Each side brush of a robot vacuum hangs from a flat gearbox screwed into the chassis. This is the gearbox's lower half. In mm: x from the brush's axis toward the motor, heights above the floor.

- Brush shaft: nylon, 8 across at height 21.6, tapering 0.6 degrees downward to height 10.6; 130 rpm. Its wheel, 21.7 across, starts at 21.6.
- Steel pins, 2 in diameter and 16 long, at x 13.5 and 27, feet at 17.7, upper ends in 2.06 holes of the lid. Their gears, 21.7 across, run from 21.6 and 25.4 upward.
- Motor axis x 40.5. The lid closes at height 33; two 2.2 pegs reach 6 down, 10.4 from the motor's axis, 45 degrees to each side.
- Chassis: posts at height 31 under (20, ±17) and (60.5, 0), for 2.9 screws. Under the pins its floor is only 12.5 high. Hole 12.6 at the brush, widening to 26.8 above 19.2, where the floor climbs toward the robot's rim.
- Peak: 0.17 N m at the shaft, 2.4 N sideways at the bristles.
- Dust and hair; no oiling.
- The two gearboxes sit half a turn apart. 120,000 a year.

The case is also the brush's bearing. Dry, at 8 mm and 130 rpm, the shaft's surface moves at only 54 mm/s, so a plain bore will do if the case itself is a bearing plastic. I mould it in acetal, which runs well on nylon.

The bore extends down a spout 12 across, through the chassis hole to height 11. Below the lead-in at its top, that gives 10.2 of bearing length against the bristles' side pull. It tapers by the same 0.6 degrees as the shaft, so the mould releases and the play stays at 0.2 all along.

The gear room has a radius of 11.7 round the line of axes, and its rounded end also guides the lid's pegs, with 0.2 to spare. They only lead the lid on: the upper ends of the gear pins then enter its holes and place it in every direction, to within 0.03. Bosses carry the pins in blind holes of 1.97, a light press, and end 0.1 below their gears. A 2 mm flange rests on the three posts.

The two gearboxes differ only by half a turn, so one mould serves both sides.

The model, in CadQuery:

```python
"""Brush case."""

import math
import cadquery as cq

SIDES = (1, -1)  # left, right


def polar(radius, degrees, about=(0, 0)):
    return about[0] + radius * math.cos(math.radians(degrees)), about[1] + radius * math.sin(math.radians(degrees))


THIN = 2
DRAFT, LEAN = 1, 0.6  # degrees: low walls, tall walls and posts
CLEAR = 3.2
LEAD = 0.3  # chamfer at the mouth of a bore
FLOOR_Z = 10
GEAR_PIN = 2
BRUSH_PIN_Z = 17.7
BRUSH_MODULE, BRUSH_PINION, BRUSH_TEETH = 0.5, 12, 42
BRUSH_STEP = BRUSH_MODULE * (BRUSH_PINION + BRUSH_TEETH) / 2
BRUSH_CASE_R, BRUSH_CASE_Z, BRUSH_LID_Z, BRUSH_WALL = 13.2, 19.5, 33, 1.6
BRUSH_PLANES = (21.6, 25.4, 29.2)
BRUSH_SCREWS = [(20, 17), (20, -17), (3 * BRUSH_STEP + 20, 0)]  # from the brush toward its motor


def level(z):
    return cq.Workplane("XY", origin=(0, 0, z))


def posts(spots, d, z0, z1, angle=DRAFT):
    """Round posts of diameter d at z0."""
    return level(z0).pushPoints(spots).circle(d / 2).extrude(z1 - z0, taper=angle)


def bore(spot, d, mouth, floor, lead=LEAD):
    """A straight bore with a lead-in at its mouth."""
    return (
        cq.Workplane("XZ", origin=(*spot, 0))
        .polyline([(0, floor), (d / 2, floor), (d / 2, mouth - lead), (d / 2 + lead, mouth), (0, mouth)])
        .close()
        .revolve(360, (0, 0), (0, 1))
    )


def link(z, a, ra, b, rb):
    """The outline round two circles."""
    heading = math.degrees(math.atan2(b[1] - a[1], b[0] - a[0]))
    spread = math.degrees(math.acos((ra - rb) / math.dist(a, b)))
    a1, a2, b1, b2 = (polar(r, heading + s * spread, c) for c, r in ((a, ra), (b, rb)) for s in SIDES)
    return (
        level(z)
        .moveTo(*a2)
        .lineTo(*b2)
        .threePointArc(polar(rb, heading, b), b1)
        .lineTo(*a1)
        .threePointArc(polar(ra, heading + 180, a), a2)
        .close()
    )


def room(r, z):
    return level(z).center(1.5 * BRUSH_STEP, 0).slot2D(3 * BRUSH_STEP + 2 * r, 2 * r)


def brush_flange(z):
    flange = room(BRUSH_CASE_R + 0.3, z).extrude(THIN)
    for p in BRUSH_SCREWS:
        flange = flange.union(link(z, p, 3.6, (min(p[0], 3 * BRUSH_STEP + 8), p[1] * 0.6), 5).extrude(THIN))
    return flange


brush_pins = [(BRUSH_STEP, 0), (2 * BRUSH_STEP, 0)]
floor = BRUSH_CASE_Z + BRUSH_WALL

shell = (
    room(BRUSH_CASE_R, BRUSH_LID_Z - THIN)
    .extrude(BRUSH_CASE_Z - BRUSH_LID_Z + THIN, taper=DRAFT)
    .faces("<Z")
    .edges()
    .fillet(1.5 * BRUSH_WALL)
)
cavity = (
    room(BRUSH_CASE_R - 1.5, BRUSH_LID_Z)
    .extrude(floor - BRUSH_LID_Z, taper=DRAFT)
    .faces("<Z")
    .edges()
    .fillet(BRUSH_WALL / 2)
)

case = (
    brush_flange(BRUSH_LID_Z - THIN)
    .union(shell)
    .cut(cavity)
    .union(posts([(0, 0)], 12, BRUSH_CASE_Z, FLOOR_Z + 1))
    .edges(cq.selectors.NearestToPointSelector((0, 0, BRUSH_CASE_Z)))
    .fillet(BRUSH_WALL / 2)
    .union(posts([(0, 0)], 11, floor, BRUSH_PLANES[0] - 0.1, 0))
    .union(posts(brush_pins, 4.4, BRUSH_CASE_Z, BRUSH_PIN_Z - 1.2, 0))
)
for pin, plane in zip(brush_pins, BRUSH_PLANES):
    case = case.union(posts([pin], 4.4, floor, plane - 0.1, LEAN))

case = case.cut(posts([(0, 0)], 8.2, BRUSH_PLANES[0], FLOOR_Z, LEAN))
case = case.cut(bore((0, 0), 8.2, BRUSH_PLANES[0] - 0.1, BRUSH_PLANES[0] - 0.5))
for pin, plane in zip(brush_pins, BRUSH_PLANES):
    case = case.cut(bore(pin, GEAR_PIN - 0.03, plane - 0.1, BRUSH_PIN_Z))
case = case.cut(posts(BRUSH_SCREWS, CLEAR, BRUSH_LID_Z - THIN, BRUSH_LID_Z, 0))

result = case
```
